We need the lower half of a 109 g toy quadcopter's X-shaped body, 100,000 a year, able to take a flat drop of 0.5 m. Sizes run from the middle and the seam. Each rotor is 105 mm out on a diagonal; its motor, 8 x 16.5 mm, hangs 10.8 mm inboard, face 0.7 mm below the seam. The motor's carrier rests at that level, with 1.4 mm pins 11.6 mm either side of the rotor. Upper-shell screws stand 47, 84 and 116.6 mm out: the first meets the upper shell's boss 6 mm above the seam, and the other two clamp the carrier. Lamps of 5.2 mm point down at 57 mm, with one more in the nose.

The belly needs a 26 x 54.8 mm battery opening, with 2.4 mm hinge pins at y -24.6, 4.6 mm below the seam, and a ledge for the door's latch at the rear, 3.8 mm below the seam. A cradle is screwed down at (17.8, -9.5) and (-17.8, 9.5), 3.2 mm above the seam, and a 3.7 x 8.6 mm switch sits at x 18.4. Skids bear 7.6 mm below the seam, with screws at (±17.5, ±25) and pegs at (±24, ±25).

One ABS moulding carries everything, so the motors, skids and cell share one stiff base. The wall is 0.9 mm to save mass, and ribs do the rest. Under each pod a hollow fin wraps the motor and reaches 21.7 mm below the seam. It has three cooling slots a side, and a rib 0.3 mm behind the can keeps the motor from backing out.

Landing loads arrive at the skid seats, beside the large battery opening, where a plain floor would bend. A 0.9 mm rib therefore ties each seat to a cross rib in its arm. The upper shell's screws enter from below through wells, so their heads don't show on top. Short lips beside the arms' cross ribs stand 1.2 mm above the seam and keep the two shells' thin edges in line. The hinge seats are open at the top, so the door drops in from inside and the tool needs no slide there.

The model, in CadQuery:

```python
"""Lower shell. The seam lies at z = 60 and the nose points to -y. An arm's sizes are given along it (x, from the middle) and across it (y)."""

import math
import cadquery as cq

DRAFT = 1.0
PLAY = 0.2  # clearance of pegs, spigots, pockets and glued seats
ARM = 105
ARM_ANGLES = (45, 135, 225, 315)
SEAM = 60
POD_TOP, POD_LOW, POD_R = 68.5, 56.5, 14.5
WALL, BELLY = 0.9, 53.2
HULL = [
    (0, 25, 25, 82.5, 9, 0.6, 3.2, BELLY, 3.4),
    (11, 31.5, 20.4, 82, 8.6, 0.58, 3.2, BELLY, 3.4),
    (25, 40, 17.2, 79.7, 7, 0.52, 3, BELLY, 3.2),
    (40, 49, 15, 76.7, 5.2, 0.48, 2.8, 54.2, 2.8),
    (54, 58.5, 13, 74.2, 3.7, 0.46, 2.7, 55.4, 2.8),
    (66, 68, 11.2, 72.1, 2.4, 0.46, 2.6, 56.2, 2.8),
    (76, 77, 9.8, 70.5, 1.3, 0.46, 2.6, POD_LOW, 3),
    (84, 84.5, 9, 69.3, 0.5, 0.46, 2.7, POD_LOW, 3.4),
    (90, 90.5, 9.4, 68.7, 0.1, 0.46, 2.9, POD_LOW, 3.7),
    (95, 95, 11.3, POD_TOP, 0, 0.46, 3.2, POD_LOW, 3.8),
    (99.5, 99.6, 13.5, POD_TOP, 0, 0.46, 3.5, POD_LOW, 3.8),
    (102.5, ARM, POD_R, POD_TOP, 0, 0.46, 3.7, POD_LOW, 3.8),
    (104, 110.5, 13.4, POD_TOP, 0, 0.46, 3.7, POD_LOW, 3.8),
    (105, 115.3, 10.3, POD_TOP, 0, 0.46, 3.7, POD_LOW, 3.8),
    (105.8, 118.4, 5.5, POD_TOP, 0, 0.46, 3.7, POD_LOW, 3.8),
    (106.5, ARM + POD_R, 0, POD_TOP, 0, 0.46, 3.7, POD_LOW, 3.8),
]
RIM = [row[1:3] for row in HULL]
CROWN = HULL[0][3]
FOOT = [(38.3, 88.8, 99.4, 5.3, 4.4), (42, 88.65, 103.2, 5.55, 4.1), (47, 88.45, 107.8, 5.9, 3.9), (52, 88.25, 111.3, 6.25, 3.8), (58.4, 88, 114.2, 6.7, 3.7)]
FOOT_CORNER = 4
VENT_W = 1.2
FOOT_VENTS = [(92.8, 45, 8), (96.2, 47, 7.7), (99.6, 51, 7.4)]  # x, lower end, reach into the pod's floor
EYE_D, EYE_Y = 7.2, -35.8
PILOT_D, CLEAR_D, WELL_D, BOSS_D, WELL_BOSS_D = 1.1, 1.6, 3.1, 3.2, 5
SHORT_SCREW = 5
SKID_SCREW = 8
SCREW_SEAT = 1.1
ROOT_X, ROOT_Z, TAIL_X, TIP_X = 47, 66, 84, 116.6
MOTOR_WIRE = 0.8
LAMP_WIRE = 0.7
FORK_X, FORK_Y, FORK_GAP, FORK_TOP = 70, -2, 2 * MOTOR_WIRE, 61.6  # the fork that keeps the motor's leads off the pinion
SLOT_Y, SLOT_TOP = 2.75, 64.5  # a slot on each side of the root boss grips a pair of leads well below the screw joint
RIB_XS, RIB_TOP, LIP_L, LIP_H, LIP_GAP = (ROOT_X, FORK_X), 59.4, 3.5, 1.2, 0.25
MODULE = 0.3
PINION_TEETH = 10
GEAR_TEETH = 62
CENTRES = MODULE * (PINION_TEETH + GEAR_TEETH) / 2
DECK_LOW = 59.3
DOWEL_Y = 11.6
DOWEL_D = 1.4
DOWEL_L = 1.2
MOTOR_L = 16.5
MOTOR_BACK = DECK_LOW - MOTOR_L
BUSH_FLOOR = 57.3
PEG_D = 2.1
PEG_L = 2.6
SKID_X, SKID_Y, SKID_TOP, SKID_SCREW_X = 24, 25, 52.4, 17.5
SKID_PAD, SKID_HEEL_D, SKID_TOE_D = 3, 6.6, 5
SKID_RIB_END = ROOT_X / math.cos(math.radians(ARM_ANGLES[0])) - SKID_Y  # a rib in the belly ties each seat to its arm's cross rib and takes the landing's moment off the floor
BAY_HALF, BAY_FRONT, BAY_REAR = 13, -27.4, 27.4
HINGE_Y = -24.6
HINGE_Z = 55.4
HINGE_D = 2.6
HINGE_END = 15.2
HINGE_TOP = 56.7
LATCH_W = 11
CATCH_Z = 56.2
ROOF_LOW = 63.2
CRADLE_SCREWS = [(17.8, -9.5), (-17.8, 9.5)]
SWITCH_X = 18.4
SWITCH_Z = 54.7
SWITCH_SIZE = (3.7, 8.6, 3.6)
SWITCH_THROW = 2
KNOB = 1.5
LAMP_X, LAMP_Z, NOSE_LAMP_Y = 57, 59.4, -31.6  # back faces of the lenses
LENS_D = 5.2
LENS_FLANGE_D = 6.6
LENS_FLANGE = 1


def polar(radius, degrees):
    return cq.Vector(radius * math.cos(math.radians(degrees)), radius * math.sin(math.radians(degrees)), 0)


def hull_section(row, count=21):
    """Points of one section from the spine out to the rim."""
    spine, rim_x, rim_y, bottom, full = *row[:3], *row[7:]
    depth = SEAM - bottom
    across = cq.Vector(rim_x - spine, rim_y, 0)
    lean = math.tan(math.radians(3 * DRAFT)) * depth / across.Length
    points = []
    for k in range(count):
        out, up = math.sin(k * math.pi / 2 / (count - 1)), abs(math.cos(k * math.pi / 2 / (count - 1)))
        size = (out**full + up**full) ** (-1 / full)
        out, up = out * size * (1 - lean * up * size), up * size
        points.append(cq.Vector(spine, 0, SEAM - depth * up) + across * out)
    return points


def hull_net(wall, steps=5):
    """The sections with smooth ones between them, moved inward by wall. The net meets the waist and the tip squarely."""
    rows = [hull_section(row) for row in HULL]
    over_waist = lambda row: [cq.Vector(p.y, p.x, p.z) for p in row]
    over_spine = lambda row: [cq.Vector(p.x, -p.y, p.z) for p in row]
    ring, net = [over_waist(rows[1]), *rows, over_spine(rows[-2])], []
    for k in range(len(rows) - 1):
        for t in (i / steps for i in range(steps)):
            net.append([b + ((c - a) * t + (a * 2 - b * 5 + c * 4 - d) * t**2 + (b * 3 - a - c * 3 + d) * t**3) * 0.5 for a, b, c, d in zip(*ring[k : k + 4])])
    net = [[cq.Vector(row[0].x, 0, row[0].z), *row[1:]] for row in [*net, rows[-1]]]
    ring, moved = [over_waist(net[1]), *net, over_spine(net[-2])], []
    for before, row, after in zip(ring, ring[1:], ring[2:]):
        normals = [(row[min(j + 1, len(row) - 1)] - row[j - 1]).cross(after[j] - before[j]).normalized() for j in range(1, len(row))]
        first = cq.Vector(normals[0].x * (row is not net[0]), 0, normals[0].z).normalized()
        last = cq.Vector(normals[-1].x, normals[-1].y, 0).normalized()
        moved.append([p - n * wall for p, n in zip(row, [first, *normals[:-1], last])])
    return moved


def on_arms(*shapes):
    """The shapes on each of the four arms."""
    return [shape.rotate((0, 0, 0), (0, 0, 1), angle) for angle in ARM_ANGLES for shape in shapes]


def hull(wall=0.0):
    """The X-shaped body with its four pods below the seam; with wall, the room inside it."""
    patch = cq.Face.makeSplineApprox(hull_net(wall), tol=0.01, minDeg=3, maxDeg=3)
    skin = on_arms(patch, patch.mirror("XZ"))
    rim = cq.Wire.assembleEdges([min(face.Edges(), key=lambda edge: abs(edge.positionAt(0.5).z - SEAM)) for face in skin])
    return cq.Solid.makeSolid(cq.Shell.makeShell([*skin, cq.Face.makeFromWires(rim)])).fix()


def foot_outline(z, back, front, half, nose, wall):
    """A section of the fin: square-shouldered round the motor, tapering to a round front."""
    corner = FOOT_CORNER - wall
    back, front, half, nose = back + wall, front - 1.35 * wall, half - wall, nose - wall
    shoulder, tip = cq.Vector(back + corner, half - corner, 0), cq.Vector(front - nose, 0, 0)
    reach = tip - shoulder
    flank = math.degrees(math.atan2(reach.y, reach.x) + math.acos((corner - nose) / reach.Length))
    side = [(p.x, p.y) for p in (shoulder + polar(corner, (180 + flank) / 2), shoulder + polar(corner, flank), tip + polar(nose, flank))]
    other = [(x, -y) for x, y in side]
    return (
        cq.Workplane("XY", origin=(0, 0, z))
        .moveTo(back, -shoulder.y)
        .lineTo(back, shoulder.y)
        .threePointArc(side[0], side[1])
        .lineTo(*side[2])
        .threePointArc((front, 0), other[2])
        .lineTo(*other[1])
        .threePointArc(other[0], (back, -shoulder.y))
        .wire()
        .val()
    )


def foot(wall=0.0):
    """The fin that houses a motor; with wall, the room inside it."""
    low, high = FOOT[0], FOOT[-1]
    rows = [(low[0] + wall, low[1], low[2] + wall, *low[3:]), *FOOT[1:-1], (high[0] + wall, *high[1:])]
    fin = cq.Solid.makeLoft([foot_outline(*row, wall) for row in rows])
    return cq.Workplane(obj=fin).faces("<Z").edges().fillet(1.5 - wall).val()


def between(table, at, column=1):
    """The straight-line value of a table's column at a place in its first column."""
    for low, high in zip(table, table[1:]):
        if at <= high[0]:
            break
    return low[column] + (high[column] - low[column]) * (at - low[0]) / (high[0] - low[0])


def post(x, y, tip, root, diameter, draft=DRAFT):
    """An upright pin of that diameter at the level tip, growing by the draft toward the level root."""
    height, base, way = abs(root - tip), cq.Vector(x, y, tip), cq.Vector(0, 0, math.copysign(1, root - tip))
    if not draft:
        return cq.Solid.makeCylinder(diameter / 2, height, base, way)
    return cq.Solid.makeCone(diameter / 2, diameter / 2 + height * math.tan(math.radians(draft)), height, base, way)


def bore(x, y, mouth, end, diameter, lead_in=0.3):
    """An upright hole with a chamfered mouth."""
    way, r = math.copysign(1, end - mouth), diameter / 2
    outline = [(0, mouth - way * 0.2), (r + lead_in, mouth - way * 0.2), (r + lead_in, mouth), (r, mouth + way * lead_in), (r, end), (0, end)]
    return cq.Workplane("XZ").polyline(outline).close().revolve(360, (0, 0, 0), (0, 1, 0)).translate((x, y, 0)).val()


def rib(x, y, tip, root, length, width, turn=0.0, draft=DRAFT / 2):
    """An upright block of that size at the level tip, growing by the draft toward the level root."""
    grow = 2 * abs(root - tip) * math.tan(math.radians(draft))
    return (
        cq.Workplane("XY", origin=(0, 0, tip))
        .rect(length, width)
        .workplane(offset=root - tip)
        .rect(length + grow, width + grow)
        .loft(ruled=True)
        .rotate((0, 0, 0), (0, 0, 1), turn)
        .translate((x, y, 0))
        .val()
    )


def along_nose(diameter, front, back):
    return cq.Solid.makeCylinder(diameter / 2, back - front, cq.Vector(0, front, SEAM), cq.Vector(0, 1, 0))


def eye_bezel():
    """The half of the ring round the nose lamp that belongs to the lower shell."""
    r = EYE_D / 2
    return cq.Workplane("XZ", origin=(0, EYE_Y, SEAM)).moveTo(r, 0).threePointArc((0, -r), (-r, 0)).close().extrude(-3).val()


def skid_seats(x):
    return [(a * x, b * SKID_Y) for a in (1, -1) for b in (1, -1)]


def skid_pad(toe, heel):
    """A skid's pad, from the screw's middle to the leg's."""
    toe, heel = cq.Vector(*toe, 0), cq.Vector(*heel, 0)
    reach, small, large = heel - toe, SKID_TOE_D / 2, SKID_HEEL_D / 2
    way = math.degrees(math.atan2(reach.y, reach.x))
    flank = math.degrees(math.acos((small - large) / reach.Length))
    ends = [heel + polar(large, way + turn) for turn in (-flank, 0, flank)] + [toe + polar(small, way + turn) for turn in (flank, 180, -flank)]
    points = [(p.x, p.y) for p in ends]
    return (
        cq.Workplane("XY", origin=(0, 0, SKID_TOP))
        .moveTo(*points[0])
        .threePointArc(points[1], points[2])
        .lineTo(*points[3])
        .threePointArc(points[4], points[5])
        .close()
        .extrude(2.2)
        .val()
    )


def lower_skin():
    pads = [skid_pad(toe, heel) for toe, heel in zip(skid_seats(SKID_SCREW_X), skid_seats(SKID_X))]
    return cq.Workplane().add([hull(), *on_arms(foot()), eye_bezel(), *pads]).combine()


def lower_room():
    return hull(WALL).fuse(*on_arms(foot(WALL)))


def lower_fittings():
    """Bosses, ribs, lips and seats that stand in the lower shell."""
    floor, step = BELLY - 1, ROOF_LOW - 1.3

    arm = [post(ROOT_X, 0, ROOT_Z + 0.8, floor, WELL_BOSS_D + 0.2), post(TAIL_X, 0, DECK_LOW, floor, WELL_BOSS_D), post(TIP_X, 0, DECK_LOW, POD_LOW, WELL_BOSS_D)]
    arm.append(rib(TIP_X + 2, 0, DECK_LOW, POD_LOW, 4, 4))
    arm_holes = [post(ROOT_X, 0, ROOT_Z, ROOT_Z + 1, BOSS_D + PLAY, 8)]
    arm.append(post(LAMP_X, 0, LAMP_Z - LENS_FLANGE, floor, LENS_D + PLAY + 2 * WALL))
    for side in (1, -1):
        arm += [post(ARM, side * DOWEL_Y, DECK_LOW, POD_LOW, BOSS_D + 0.2), rib(ARM, side * (DOWEL_Y + 2), DECK_LOW, POD_LOW, 2.6, 4)]
        arm_holes.append(bore(ARM, side * DOWEL_Y, DECK_LOW, DECK_LOW - DOWEL_L - 0.1, DOWEL_D + PLAY, 0.2))
    arm.append(rib(ARM, 0, BUSH_FLOOR - 0.1, FOOT[0][0], WALL, 11))  # 0.1 mm below the carrier: backs it under the rotor when parts are pressed onto the rotor's shaft, and in a crash
    arm += [rib(ROOT_X, side * (SLOT_Y + 2 * wire + 0.5), SLOT_TOP, floor, 2, 1) for side, wire in ((1, LAMP_WIRE), (-1, MOTOR_WIRE))]
    arm.append(rib(ARM - CENTRES - 3.2, 0, MOTOR_BACK - 0.3, FOOT[0][0] + WALL / 2, 5, WALL))
    arm += [rib(FORK_X, FORK_Y + side * (FORK_GAP + 1) / 2, FORK_TOP, floor, WALL + 0.2, 1) for side in (1, -1)]
    for x in RIB_XS:
        half, slant = between(RIM, x), math.degrees(math.atan2(between(RIM, x + 2) - between(RIM, x - 2), 4))
        arm.append(rib(x, 0, RIB_TOP, floor, WALL, 2 * half - 2))
        for side in (1, -1):
            lip = cq.Vector(x, side * half, 0) - polar(WALL + LIP_GAP + WALL / 2, side * (slant + 90))
            root = lip + polar(WALL, side * (slant + 90))
            arm += [rib(lip.x, lip.y, SEAM + LIP_H, floor, LIP_L, WALL, side * slant), rib(root.x, root.y, SEAM, floor, LIP_L - 0.4, 2 * WALL, side * slant)]

    belly = [post(*at, SKID_TOP + SKID_SCREW - SKID_PAD + 1.6, floor, BOSS_D) for at in skid_seats(SKID_SCREW_X)]
    belly += [post(*at, SKID_TOP + PEG_L + 1.3, floor, PEG_D + 2 * WALL) for at in skid_seats(SKID_X)]
    belly += [rib(*at, RIB_TOP, floor, SKID_RIB_END - SKID_SCREW_X, WALL) for at in skid_seats((SKID_SCREW_X + SKID_RIB_END) / 2)]
    for x, y in CRADLE_SCREWS:
        belly += [post(x, y, ROOF_LOW, step, BOSS_D), post(x, y, step, floor, BOSS_D + 0.4), rib(x, y - math.copysign(2.9, y), step, floor, WALL, 3.6)]
    belly_holes = [bore(*at, ROOF_LOW, ROOF_LOW - SHORT_SCREW, PILOT_D) for at in CRADLE_SCREWS]
    belly += [rib(side * (HINGE_END - 0.25), HINGE_Y, HINGE_TOP, floor, 3.6, HINGE_D + 3.6) for side in (1, -1)]
    belly.append(rib(0, BAY_REAR + 0.4, CATCH_Z, floor, LATCH_W + 2, 2))
    belly.append(rib(SWITCH_X, 0, SWITCH_Z + 2.6, floor, SWITCH_SIZE[0] + PLAY + 2 * WALL, SWITCH_SIZE[1] + PLAY + 2 * WALL))
    belly_holes.append(rib(SWITCH_X, 0, SWITCH_Z, SEAM, SWITCH_SIZE[0] + PLAY, SWITCH_SIZE[1] + PLAY, draft=0))
    belly.append(rib(0, NOSE_LAMP_Y - 1.5, SEAM, floor, LENS_FLANGE_D + 2, 5))

    arm = cq.Workplane().add(arm).combine().cut(cq.Workplane().add(arm_holes))
    belly = cq.Workplane().add(belly).combine().cut(cq.Workplane().add(belly_holes))
    return [*on_arms(*arm.solids().vals()), *belly.solids().vals()]


def lower_openings():
    """Screw wells, lamp seats, the door's opening and the holes for skids and switch, all formed from outside."""
    below, holes = SKID_TOP - 1, []
    for x, seat in ((ROOT_X, ROOT_Z), (TAIL_X, DECK_LOW), (TIP_X, DECK_LOW)):
        holes.append(post(x, 0, seat - SCREW_SEAT, below, WELL_D, DRAFT / 2).fuse(post(x, 0, seat - SCREW_SEAT, seat + 0.3, CLEAR_D, 0)))
    holes = on_arms(*holes, post(LAMP_X, 0, LAMP_Z, below, LENS_D + PLAY, 0))
    holes += [bore(*at, SKID_TOP, SKID_TOP + SKID_SCREW - SKID_PAD + 0.6, PILOT_D) for at in skid_seats(SKID_SCREW_X)]
    holes += [bore(*at, SKID_TOP, SKID_TOP + PEG_L + 0.3, PEG_D) for at in skid_seats(SKID_X)]
    holes.append(rib(0, (BAY_FRONT + BAY_REAR) / 2, HINGE_TOP + 0.4, below, 2 * BAY_HALF, BAY_REAR - BAY_FRONT, draft=0))
    return [*holes, rib(SWITCH_X, 0, SWITCH_Z + 0.4, below, KNOB + 0.5, KNOB + SWITCH_THROW + 0.6, draft=0)]


def lower_notches():
    """The fins' cooling slots, the door's hinge seats and the nose lamp's seat, all formed from inside."""
    slots = []
    for x, low, reach in FOOT_VENTS:
        flank = between(FOOT, low, 3) + 0.1
        for side in (1, -1):
            slots.append(
                cq.Workplane("XY", origin=(x, 0, low))
                .moveTo(0, side * (flank + 2) / 2)
                .rect(VENT_W - 0.2, flank - 2)
                .workplane(offset=DECK_LOW - 0.8 - low)
                .moveTo(0, side * (reach + 2) / 2)
                .rect(VENT_W + 0.1, reach - 2)
                .loft(ruled=True)
                .val()
            )
    hinge = (
        cq.Workplane("YZ", origin=(BAY_HALF - 0.5, 0, 0))
        .center(HINGE_Y, HINGE_Z + 1)
        .slot2D(2 + HINGE_D, HINGE_D, 90)
        .extrude(HINGE_END - BAY_HALF + 0.5)
        .val()
    )
    groove = along_nose(LENS_FLANGE_D + PLAY, NOSE_LAMP_Y - LENS_FLANGE, NOSE_LAMP_Y + PLAY)
    return [*on_arms(*slots), hinge, hinge.mirror("YZ"), groove.fuse(along_nose(LENS_D + PLAY, EYE_Y - 0.5, NOSE_LAMP_Y + 1.5))]


fittings = lower_fittings()
above = post(0, 0, SEAM, CROWN, 3 * ARM, 0)
proud = [top for part in fittings if part.BoundingBox().zmax > SEAM + 0.1 for top in part.intersect(above).Solids()]

result = (
    lower_skin()
    .cut(cq.Workplane(obj=lower_room().cut(*fittings)))
    .union(cq.Workplane().add(proud))
    .cut(cq.Workplane().add(lower_openings()))
    .cut(cq.Workplane().add(lower_notches()))
)
```
